We need the deck of a machine base: planks lying side by side, four on each half. You design one plank; we use 480 a year.

Take the top face and the plank's middle line as datum. Each plank fills 160 mm of width and the 535 mm between a centre strip and a side rail, which both stand level with its top. At the inner end it rests on a 3 mm ledge, 26 mm below the top. The ledge has 5.5 mm holes 60 mm either side of the middle, 9 mm from the plank's end. The side rail has 6.6 mm holes 40 mm either side of the middle, 20 mm below the top.

Users clamp fixtures anywhere on top with M5 slot nuts for a 5 mm groove, 8 mm wide and 11.5 mm long. Gantry feet need a fixing line 60 mm either side of the middle. A leg puts about 95 N on the plank, 340 mm from its inner end. The room is clean and dry.

Fixtures anywhere without drilling means grooves along the whole length, so the plank is an extrusion, sawn, milled, tapped and anodised. Four 5 mm grooves lie 20 and 60 mm from the middle. That puts two on the feet's lines and keeps an even 40 mm pitch across neighbouring planks. Once the table is together, though, strip and rail close the grooves' ends, and the 8 mm wide nut can't be tilted in through the 5 mm mouth, as a lip's edge is at most 7.4 mm from the far wall. So each top groove has its lips milled away at the outer end, 9 mm wide and 15 mm long, where users drop nuts in. Behind the cutter's round end the opening is at least 8 mm wide over 12.5 mm, enough for the 11.5 mm long nut. The two at 60 mm have the same at the inner end, as a nut can't slide past those that hold a gantry foot. Over the openings themselves a nut finds no lips to hold, so a fixture's screws must sit further in.

Two more grooves underneath, at 60 mm, take nuts above the ledge's holes, so the ledge's screws need no machining at the inner end. At the outer end two 5 mm cores run through the section, 40 mm from the middle and 20 mm down. They are tapped M6, 16 mm deep, at that end only. Each core sits in an 11 mm wide boss, tied to the top by a web.

The rest is hollow with 2.2 mm walls, 2 mm round the grooves. The two skins alone give about 2·160·2.2·12² = 101,000 mm⁴. Under 95 N the plank then sags about 0.04 mm, so wall thickness follows from extruding and clamping, not from the load.

The model, in build123d:

```python
"""Table plank."""

import math
from collections import namedtuple
from build123d import *

Drilling = namedtuple("Drilling", "at along d depth kind through head sink slot", defaults=("drill", True, None, 0, None))
Groove = namedtuple("Groove", "lip deep half")  # half: its corners (across, below the face) from mouth to floor
XP = (1, 0, 0)
XN = (-1, 0, 0)
UP = (0, 0, 1)
BOTH = (-1, 1)
PITCH = {3: 0.5, 4: 0.7, 5: 0.8, 6: 1, 8: 1.25}  # ISO 261
CORE = {3: 2.5, 4: 3.3, 5: 4.2, 6: 5, 8: 6.8}
SLOT_5_NARROW = Groove(1.8, 6.35, [(2.5, 0, 0.5), (2.5, 1.8), (4.3, 1.8), (4.3, 4.7), (2.65, 6.35)])
PROFILE = 40
HALF = PROFILE / 2
PLANK_LONG, PLANK_WIDE, PLANK_HIGH, PLANK_WALL = 535, 160, 26, 2.2  # length, width, height, wall thickness
PLANK_GROOVES = (-60, -20, 20, 60)
PLANK_UNDER = (-60, 60)  # grooves in its underside
FILL_WIDE, FILL_LONG = 9, 15  # openings in the top grooves' lips, where slot nuts drop in
FILLS = [(1, y) for y in PLANK_GROOVES] + [(-1, y) for y in PLANK_GROOVES[::3]]  # end, across; a foot's nuts block the outer grooves
PLANK_PORT = 40
PLANK_HOLES = [Drilling((PLANK_LONG / 2, y * PLANK_PORT, -HALF), XN, 6, 16, "tap", False) for y in BOTH]


def outline(points):
    """A sketch through corners (x, y) or (x, y, radius)."""
    with BuildSketch() as shape:
        Polygon(*[p[:2] for p in points], align=None)
        for radius in sorted({p[2] for p in points if len(p) > 2}):
            spots = [p[:2] for p in points if p[2:] == (radius,)]
            fillet([v for v in shape.vertices() if any(math.dist((v.X, v.Y), s) < 1e-4 for s in spots)], radius)
    return shape.sketch


def symmetric(half):
    return half + [(-x, *rest) for x, *rest in half[::-1]]


def rod(d, start, end, at=(0, 0, 0), along=UP, mode=Mode.ADD):
    with Locations(Plane(at, z_dir=along).offset((start + end) / 2)):
        Cylinder(d / 2, abs(end - start), mode=mode)


def bore(d, start, end, at=(0, 0, 0), along=UP):
    rod(d, start, end, at, along, Mode.SUBTRACT)


def countersink(d, at, along, deep):
    with Locations(Plane(at, z_dir=along).offset(deep / 2)):
        Cone(d / 2, d / 2 - deep, deep, mode=Mode.SUBTRACT)


def drilled(holes):
    for hole in holes:
        if hole.slot:
            with BuildSketch(Plane(hole.at, x_dir=hole.slot, z_dir=hole.along)) as way:
                SlotCenterToCenter(Vector(hole.slot).length, hole.d)
            extrude(way.sketch, amount=hole.depth, mode=Mode.SUBTRACT)
        else:
            bore(hole.d, 0, hole.depth, hole.at, hole.along)
        if hole.kind == "tap" and not hole.through:
            bore(CORE[hole.d], 0, hole.depth + 3 * PITCH[hole.d], hole.at, hole.along)
        if hole.kind == "ream" and not hole.through:
            bore(round(hole.d - 0.2, 1), 0, hole.depth + 1, hole.at, hole.along)
        if hole.head:
            bore(hole.head[0], 0, hole.head[1], hole.at, hole.along)
        if hole.sink:
            countersink(hole.sink, hole.at, hole.along, (hole.sink - hole.d) / 2)


def groove(form, at, along):
    """Corners of a T-groove in a face that runs along the given way, with the metal on its left."""
    (x, y), (ax, ay) = at, along
    return [(x + a * ax - d * ay, y + a * ay + d * ax, *r) for a, d, *r in symmetric(form.half)[::-1]]


def deck(wide, high, grooves, corner, under=()):
    """Outside of a profile that has no grooves in its sides; the top face lies at y = 0."""
    return outline([(-wide / 2, -high, corner), *[p for x in under for p in groove(SLOT_5_NARROW, (x, -high), (1, 0))],
                    (wide / 2, -high, corner), (wide / 2, 0, corner),
                    *[p for x in grooves[::-1] for p in groove(SLOT_5_NARROW, (x, 0), (-1, 0))], (-wide / 2, 0, corner)])


def ceiling(grooves, wall):
    """The top of a void, which keeps an even wall round the grooves above it."""
    return [(x + a, y) for x in grooves for a, y in symmetric([(-6.3, -wall), (-6.3, -5.5), (-3.5, -8.3)])]


def plank_section():
    floor, edge, web, boss = PLANK_WALL - PLANK_HIGH, PLANK_WIDE / 2 - PLANK_WALL, PLANK_WALL / 2, 5.5
    beside = lambda s: [(PLANK_PORT + s * boss, floor), (PLANK_PORT + s * boss, boss - HALF, 4),
                        (PLANK_PORT + s * web, boss - HALF), (PLANK_PORT + s * web, -PLANK_WALL)]
    outer = [*beside(1), *ceiling(PLANK_GROOVES[3:], PLANK_WALL), (edge, -PLANK_WALL), (edge, floor),
             *[(x, -PLANK_HIGH - y) for x, y in ceiling(PLANK_UNDER[1:], PLANK_WALL)[::-1]]]
    with BuildSketch() as section:
        add(deck(PLANK_WIDE, PLANK_HIGH, PLANK_GROOVES, 0.5, PLANK_UNDER))
        add(outline(symmetric([*beside(-1), *ceiling(PLANK_GROOVES[2:3], PLANK_WALL)[::-1]])), mode=Mode.SUBTRACT)
        for s in BOTH:
            add(outline([(s * x, *rest) for x, *rest in outer]), mode=Mode.SUBTRACT)
        with Locations(*[(s * PLANK_PORT, -HALF) for s in BOTH]):
            Circle(CORE[6] / 2, mode=Mode.SUBTRACT)
    return section.sketch


section = plank_section()
length = PLANK_LONG
holes = PLANK_HOLES

with BuildPart() as piece:
    extrude(Plane.YZ.offset(-length / 2) * section, amount=length, dir=XP)
    with BuildSketch():  # filling openings, with the cutter's round end
        with Locations(*[(end * length / 2, y) for end, y in FILLS]):
            SlotOverall(2 * FILL_LONG, FILL_WIDE)
    extrude(amount=SLOT_5_NARROW.lip, dir=(0, 0, -1), mode=Mode.SUBTRACT)
    drilled(holes)

result = piece.part
```
